Where the power cable enters a 200 V servo motor, a hood must cover the opening, turn the cable forward and hold it. Datum: the motor's flat top, midway between two M3 threads 18.8 mm apart across the motor; x points forward.

- Window in the top: 17 mm across, 4.5 mm along x, centred at x = −5.8. A plug 9.4 × 4 mm stands 1.3 mm out of it, with four cores of 1.7 mm.
- Cable 7 mm across, leaving forward, its axis 5.3 mm above the top.
- Ferrule crimped on the jacket: hexagon 9 mm across flats, 3 mm long, corners up and down, centred at x = 3.4. Pull 60 N; push and twist also occur.
- A rubber grommet seals the cable at the front: collar 11.4 mm across and 1.6 mm thick, with a narrower nose ahead of it.
- A 1 mm rubber gasket lies under the hood and works at 0.8 mm. It is open over the window, round the screws and under the ferrule's lower corner, which comes down to 0.1 mm above the top.
- Under the gasket, two grooves 1 mm wide and 0.5 mm deep run lengthwise in the top, 13.4 mm to either side, and a joint crosses it at x = −11.
- Two M3 × 8 pan-head screws, heads 5.6 mm across. Their threads run through into the motor, so a patch on each screw seals thread and head.
- Room: 15 mm above the top.
- Live cores inside, splashing water outside; 30,000 a year.

An insulating hood needs no earth connection of its own, so it is moulded in flame-retardant PA6-GF30. The mould opens straight up from the base, and every inner shape is open downward.

The block is 22 × 28 mm at the base and 12.6 mm high, with 1.8 mm walls that thin to 1.1 mm beside the screw scoops. Above the gasket it ends 13.4 mm over the motor.

The ferrule drops into a pocket 3.4 × 9.4 mm at its mouth. The pocket's flat sides stop twist. Ribs before and behind it, slotted 7.2 mm for the cable, stop pull and push. About 19 mm² of rib takes the 60 N, which is 3 MPa. The front rib and the front wall also shut in the grommet's collar.

Screw heads sit in side scoops over 3.5 mm of plastic. Under each, a 5.6 mm stop reaches 0.8 mm through the gasket, so tightening cannot crush the rubber. The side walls press only 0.7 mm of gasket inside each groove, and the rear wall 1.3 mm ahead of the joint; these strips must keep the water out.

The model, in build123d:

```python
"""Power hood. z = 0 is its underside on the pressed gasket, 0.8 mm above the motor's top."""

import math
from build123d import *

FRAME = 60
M3_CLEAR = 3.4
EDGE_BREAK = 0.3
DRAFT_OUT, DRAFT_IN = 2, 3  # of the block and its hollow; of the scoops and cable arches, in degrees
DRAFT_MOULD = 1
SQUEEZE = 0.2  # flat rubber is squeezed by a fifth, down to solid stops round the screws
HOOD_FRONT = 10.5
HOOD_REAR = 11.5
HOOD_W = 28
HOOD_H = 12.6
HOOD_TOP_W, HOOD_TOP_REAR, HOOD_SIDE_KNEE, HOOD_REAR_KNEE, HOOD_EDGE = 16, 5, 2.2, 4.2, 0.6
HOOD_SCREWS, SCOOP_R, SCOOP_FLOOR = 18.8, 3.1, 3.5
HOOD_WALL, HOOD_POST_R, HOOD_GASKET_T, HOOD_STOP_D = 1.8, 4.4, 1, 5.6
ARCH_R, ARCH_AT = 4.6, 4.5
GROMMET_IN = 0.4
ANCHOR_AT, ANCHOR_AF, ANCHOR_L = 3.4, 9, 3  # hexagonal ferrule on the power cable's jacket
ANCHOR_PLAY = 0.4
ANCHOR_WALL = 1.3
ANCHOR_SLOT = 7.2
HOOD_BASE = FRAME + HOOD_GASKET_T * (1 - SQUEEZE)
UP = (Align.CENTER, Align.CENTER, Align.MIN)
DOWN = (Align.CENTER, Align.CENTER, Align.MAX)


def polar(r, angle):
    return r * math.cos(math.radians(angle)), r * math.sin(math.radians(angle))


def slope(angle):
    return math.tan(math.radians(angle))


def level(z):
    return Plane.XY.offset(z)


def hood_shape(wall, draft):
    """The hood's faceted block, less a wall all round."""
    side, top_side, high = HOOD_W / 2 - wall, HOOD_TOP_W / 2 - wall / 2, HOOD_H - wall
    front, rear, top_rear = HOOD_FRONT - wall, wall - HOOD_REAR, wall / 2 - HOOD_TOP_REAR
    side_knee, rear_knee, lean = HOOD_SIDE_KNEE - wall / 4, HOOD_REAR_KNEE - wall / 2, slope(draft)
    with BuildPart() as block:
        with BuildSketch(Plane.YZ):
            half = [(side, 0), (side - side_knee * lean, side_knee), (top_side, high)]
            Polygon(*half, *[(-y, z) for y, z in reversed(half)], align=None)
        extrude(amount=HOOD_W, both=True)
        with BuildSketch(Plane.XZ):
            Polygon((front, 0), (front - high * lean, high), (top_rear, high), (rear + rear_knee * lean, rear_knee), (rear, 0), align=None)
        extrude(amount=HOOD_W, both=True, mode=Mode.INTERSECT)
        fillet([e for e in block.edges() if e.center().Z > 0.1], HOOD_EDGE)
    return block.part


def arch(r, drop=0):
    """A cable arch across x: round above the cable, with leaning sides down to the hood's base."""
    y, z = polar(r, DRAFT_IN)
    foot = y + (ARCH_AT + z + drop) * slope(DRAFT_IN)
    with BuildSketch() as outline:
        with BuildLine():
            Polyline((-y, ARCH_AT + z), (-foot, -drop), (foot, -drop), (y, ARCH_AT + z))
            ThreePointArc((y, ARCH_AT + z), (0, ARCH_AT + r), (-y, ARCH_AT + z))
        make_face()
    return outline.sketch


def hood_room():
    """The hollow under the hood, less its two screw posts and the walls of the ferrule's pocket; the cable's arch."""
    long, wide = ANCHOR_L + ANCHOR_PLAY, ANCHOR_AF + ANCHOR_PLAY
    with BuildPart() as room:
        add(hood_shape(HOOD_WALL, DRAFT_OUT))
        with BuildSketch():
            with GridLocations(0, HOOD_SCREWS + 2 * HOOD_POST_R, 1, 2):
                SlotCenterToCenter(2 * HOOD_POST_R, 2 * HOOD_POST_R, rotation=90)
        extrude(amount=HOOD_H, taper=-DRAFT_MOULD, mode=Mode.SUBTRACT)
        with BuildSketch():
            with Locations((ANCHOR_AT, 0)):
                RectangleRounded(long + 2 * ANCHOR_WALL, wide + 2 * ANCHOR_WALL, EDGE_BREAK)
        extrude(amount=HOOD_H, taper=-DRAFT_MOULD, mode=Mode.SUBTRACT)
        with BuildSketch():
            with Locations((ANCHOR_AT, 0)):
                Rectangle(long, wide)
        extrude(amount=HOOD_H - HOOD_WALL, taper=DRAFT_MOULD)
        with BuildSketch(Plane.YZ.offset(ANCHOR_AT)):
            add(arch(ANCHOR_SLOT / 2))
        extrude(amount=long, both=True)
        with BuildSketch(Plane.YZ.offset(HOOD_FRONT)):
            add(arch(ARCH_R))
        extrude(amount=-HOOD_WALL - 2 * GROMMET_IN)
        add(hood_shape(0, DRAFT_OUT), mode=Mode.INTERSECT)
    return room.part


with BuildPart() as part:
    add(hood_shape(0, DRAFT_OUT))
    with BuildSketch(level(SCOOP_FLOOR)):
        with GridLocations(0, HOOD_SCREWS + 2 * SCOOP_R, 1, 2):
            SlotCenterToCenter(2 * SCOOP_R, 2 * SCOOP_R, rotation=90)
    extrude(amount=HOOD_H - SCOOP_FLOOR, taper=-DRAFT_IN, mode=Mode.SUBTRACT)
    add(hood_room(), mode=Mode.SUBTRACT)
    with GridLocations(0, HOOD_SCREWS, 1, 2):
        Cone(3.2 / 2, 3.8 / 2, SCOOP_FLOOR, align=UP, mode=Mode.SUBTRACT)
        # Stops that reach through the gasket to the housing
        Cone(HOOD_STOP_D / 2 - 0.1, HOOD_STOP_D / 2, HOOD_BASE - FRAME, align=DOWN)
        Cone(M3_CLEAR / 2, 3.2 / 2, HOOD_BASE - FRAME, align=DOWN, mode=Mode.SUBTRACT)

result = part.part
```
